This carriage body of a linear axis carries a 15 kg jaw plate, pushed with up to 1,020 N as high as 100 mm above its seat; 600 a year, dry hall. From the base's underside, the centreline and mid-length, the plate sits at z 77 on six M6 screws, 37.5 apart in rows at y ±32.5; a nut barrel 28 × 66 lies at z 41.5, with a waist 0.7 deep from 31 to 61 from its flange, where grease passes round it, and the flange on four M5 on a 38 circle at either end; 4 mm balls run loaded at y ±21 on steel bars 3.5 × 7.92 and return at y ±13 in 5.5 tubes, all at z 15.5. The base's room is 44 wide from z 6.5 to 55, then narrows at 45° to a slot 37 wide from z 58.5 to the base's top at 62.5, and a 52 wide dust strip crosses at z 71.5. Ball-turning caps, wall seals, strip ramps, a cover with M3 screws at x ±18.75, y ±32.5, an end buffer post at z 15, a side flag and a grease nipple also mount on it.

Nearly everything here runs lengthwise, so I extrude the section in 6063-T6, with nut core, raceway seats and seal slots in it. It is cut to 92, which takes the centres of 23 loaded balls a row at 4.15 pitch. Pads and seats are milled, the return bores are drilled, and the core is bored to 28 H7.

The body is 40.4 wide and keeps 1.8 to each wall. Its neck is 35, 1 mm clear of the slot on each side, and carries a table 76.6 wide. Six pads rise from the deck at z 73 to the jaw plate. Between them a channel at z 70.5 passes 1 mm under the strip, with pockets at both ends for the ramps.

The steel bars slide into their seats, and lips of the body are rolled over them. Only 1.1 mm of metal is left between each seat and its return bore.

Grease goes across from the side, down past the nut and on to both return bores through drilled ways.

The model, in CadQuery:

```python
"""Slider body."""

import math
import cadquery as cq

AXIS_Z = 41.5  # ball screw and motor
CORE = {2.5: 2.05, 3: 2.5, 4: 3.3, 5: 4.2, 6: 5}
LEAD_IN = 0.5
BALL_Y, BALL_Z = 21, 15.5  # the loaded row
TURN_R = 4
RETURN_Y = BALL_Y - 2 * TURN_R
TUBE_BORE = 5.6
SLIDER_RACE_T = 3.5
RACE_H = 7.92
SEAT_H = 8
RACE_BEVEL = 1.4  # on both front edges of a raceway, for the lips that are rolled down on it
RACE_GAP = 0.6  # from the ball centres to a raceway's face
SLIDER_SEAT_Y = BALL_Y - RACE_GAP - SLIDER_RACE_T


def race_seat(wall_y, back_y, rolled, stock):
    """Corners of a raceway's seat in a wall, from below. A roller sinks a V on each side of it, and that metal closes over the bar's bevels."""
    way, half = math.copysign(1, back_y - wall_y), SEAT_H / 2 - stock
    side = [(back_y - way * stock, half), (wall_y, half)]
    if rolled:
        lip = RACE_BEVEL + (SEAT_H - RACE_H) / 2 + RACE_GAP - abs(wall_y - BALL_Y)
        vee = lip / math.sqrt(2)
        side[1:] = [(wall_y + way * lip, half), (wall_y, half - lip), (wall_y, half + 0.3), (wall_y + way * vee, half + 0.3 + vee), (wall_y, half + 0.3 + 2 * vee)]
    return [(y, BALL_Z - z) for y, z in reversed(side)] + [(y, BALL_Z + z) for y, z in side]


EAVE_Z = 55


def mirrored(half):
    return half + [(-u, v) for u, v in reversed(half)]


NUT_D = 28
NUT_PCD = 38


def around(pcd, u=0, v=AXIS_Z):
    """Four places at 45 degrees on a circle."""
    step = round(pcd / 2 * math.sin(math.radians(45)), 3)
    return [(u + i * step, v + j * step) for i, j in ((1, 1), (-1, 1), (-1, -1), (1, -1))]


NUT_SCREWS = around(NUT_PCD)
NUT_TAP = 11.5
NUT_DRILL = 14
SLIDER_L = 92
FACE_X = SLIDER_L / 2
TABLE_Y, TABLE_Z, DECK_Z, PAD_Z = 38.3, 63.5, 73, 77
PAD_L, PAD_PITCH, PAD_ROW, PAD_Y = 17, 37.5, 32.5, (27, 38)
PAD_HOLES = [(k * PAD_PITCH, s * PAD_ROW) for s in (1, -1) for k in (-1, 0, 1)]
COVER_SCREWS = [(k * PAD_PITCH / 2, s * PAD_ROW) for s in (1, -1) for k in (-1, 1)]
BODY_Y, BODY_Z, NECK_Y, CHANNEL_Z = 20.2, 8, 17.5, 70.5
NECK_R = 0.8
SEAL_Z, SEAL_H, SEAL_DEPTH = 24.5, 2, 2.5
POCKET_X, POCKET_Z, POCKET_R = 26, 65.5, 3.5  # for the strip guides
GUIDE_SCREWS = [(32.5, s * 7) for s in (1, -1)]
GUIDE_TAP = 7
GUIDE_DRILL = 8.3
SIDE_Z, NIPPLE_X = 67.3, -12.5
FLAG_SCREWS = (-5, 5)
FLAG_TAP, FLAG_DRILL = 4.8, 6
NIPPLE_TAP, CROSS_DEPTH, RISER_DEPTH, PLUG_TAP, FEED_D = 5.2, 37.5, 58.5, 5.8, 2.5  # grease ways


def slider_outline(rolled=True, stock=0.0):
    """The slider's extrusion; stock is left on the pads and in the raceway seats."""
    eave = EAVE_Z - 0.2
    return mirrored([
        (BODY_Y - 1, BODY_Z), (BODY_Y, BODY_Z + 1), *race_seat(BODY_Y, SLIDER_SEAT_Y, rolled, stock),
        (BODY_Y, SEAL_Z - SEAL_H / 2), (BODY_Y - SEAL_DEPTH, SEAL_Z - SEAL_H / 2), (BODY_Y - SEAL_DEPTH, SEAL_Z + SEAL_H / 2), (BODY_Y, SEAL_Z + SEAL_H / 2),
        (BODY_Y, eave), (NECK_Y, eave + BODY_Y - NECK_Y), (NECK_Y, TABLE_Z), (TABLE_Y, TABLE_Z), (TABLE_Y, DECK_Z), (PAD_Y[1], DECK_Z),
        (PAD_Y[1], PAD_Z + stock), (PAD_Y[0], PAD_Z + stock), (PAD_Y[0], CHANNEL_Z)])


TURN_Y = BALL_Y - TURN_R
TURN_SCREWS = [(-4.3, s * 4.75) for s in (1, -1)]
TURN_TAP = 5.3
TURN_DRILL = 6.5
TURN_PINS = [(-1.1, s * 5.6) for s in (1, -1)]
TURN_PIN_HOLE = (2, 3)
BUFFER_Z = 15
STOP_TAP = 8.5
STOP_DRILL = 10


def end(way):
    """Workplane on the end face that looks along way * X, with z upwards."""
    return cq.Workplane(cq.Plane((way * FACE_X, 0, 0), (0, way, 0), (way, 0, 0)))


def top(z):
    return cq.Workplane("XY", origin=(0, 0, z))


def side(y):
    """Workplane that looks along -Y."""
    return cq.Workplane("XZ", origin=(0, y, 0))


def tapped(part, plane, spots, size, thread, depth):
    return part.copyWorkplane(plane).pushPoints(spots).cboreHole(CORE[size], size, thread, depth)


def drill_point(at, way, d, angle):
    height = d / 2 / math.tan(math.radians(angle / 2))
    return cq.Workplane(obj=cq.Solid.makeCone(d / 2, 0, height, cq.Vector(*at), cq.Vector(*way)))


TURN_HOLES, TURN_PIN_HOLES = ([(s * (TURN_Y + y), BALL_Z + z) for s in (1, -1) for y, z in spots] for spots in (TURN_SCREWS, TURN_PINS))

body = (
    cq.Workplane("YZ", origin=(-FACE_X, 0, 0))
    .polyline(slider_outline())
    .close()
    .pushPoints([(RETURN_Y, BALL_Z), (-RETURN_Y, BALL_Z)])
    .circle(TUBE_BORE / 2)
    .pushPoints([(0, AXIS_Z)])
    .circle(NUT_D / 2)  # H7; the ball nut goes in from either end
    .extrude(SLIDER_L)
    .edges(cq.selectors.BoxSelector((-1, -NECK_Y - 0.1, TABLE_Z - 0.1), (1, NECK_Y + 0.1, TABLE_Z + 0.1)))
    .fillet(NECK_R)
    .edges(cq.selectors.RadiusNthSelector(-1))
    .chamfer(LEAD_IN)
)

# leaves six pads
gaps = (
    top(DECK_Z)
    .pushPoints([(s * PAD_PITCH / 2, 0) for s in (1, -1)])
    .rect(PAD_PITCH - PAD_L, 2 * TABLE_Y)
    .extrude(PAD_Z)
)
pockets = (
    top(POCKET_Z)
    .pushPoints([(s * FACE_X, 0) for s in (1, -1)])
    .rect(2 * (FACE_X - POCKET_X), 2 * PAD_Y[0])
    .extrude(PAD_Z)
    .edges("|Z")
    .fillet(POCKET_R)
)
body = body.cut(gaps).cut(pockets)

body = (
    body.copyWorkplane(top(PAD_Z))
    .pushPoints(PAD_HOLES)
    .cskHole(6, 6 + 2 * LEAD_IN, 90, PAD_Z - TABLE_Z)  # M6
    .copyWorkplane(top(DECK_Z))
    .pushPoints(COVER_SCREWS)
    .hole(3, DECK_Z - TABLE_Z)
)
for way in (1, -1):
    body = tapped(body, top(POCKET_Z), [(way * x, y) for x, y in GUIDE_SCREWS], 3, GUIDE_TAP, GUIDE_DRILL)
    body = tapped(body, end(way), TURN_HOLES, 2.5, TURN_TAP, TURN_DRILL)
    body = body.copyWorkplane(end(way)).pushPoints(TURN_PIN_HOLES).hole(*TURN_PIN_HOLE)
    body = tapped(body, end(way), NUT_SCREWS, 5, NUT_TAP, NUT_DRILL)
body = tapped(body, end(1), [(0, BUFFER_Z)], 4, STOP_TAP, STOP_DRILL)  # for the buffer post
body = tapped(body, side(-TABLE_Y), [(x, SIDE_Z) for x in FLAG_SCREWS], 2.5, FLAG_TAP, FLAG_DRILL)

# grease goes from the nipple across, down round the nut and on into both return bores
body = tapped(body, side(-TABLE_Y), [(NIPPLE_X, SIDE_Z)], 4, NIPPLE_TAP, CROSS_DEPTH)
body = body.cut(drill_point((NIPPLE_X, CROSS_DEPTH - TABLE_Y, SIDE_Z), (0, 1, 0), CORE[4], 118))
underside = cq.Workplane(cq.Plane((0, 0, BODY_Z), (1, 0, 0), (0, 0, -1)))
body = tapped(body, underside, [(NIPPLE_X, 0)], 6, PLUG_TAP, RISER_DEPTH)
body = body.cut(drill_point((NIPPLE_X, 0, BODY_Z + RISER_DEPTH), (0, 0, 1), CORE[6], 140))
body = body.copyWorkplane(side(-SLIDER_SEAT_Y)).pushPoints([(NIPPLE_X, BALL_Z)]).hole(FEED_D, 2 * SLIDER_SEAT_Y)

result = body
```
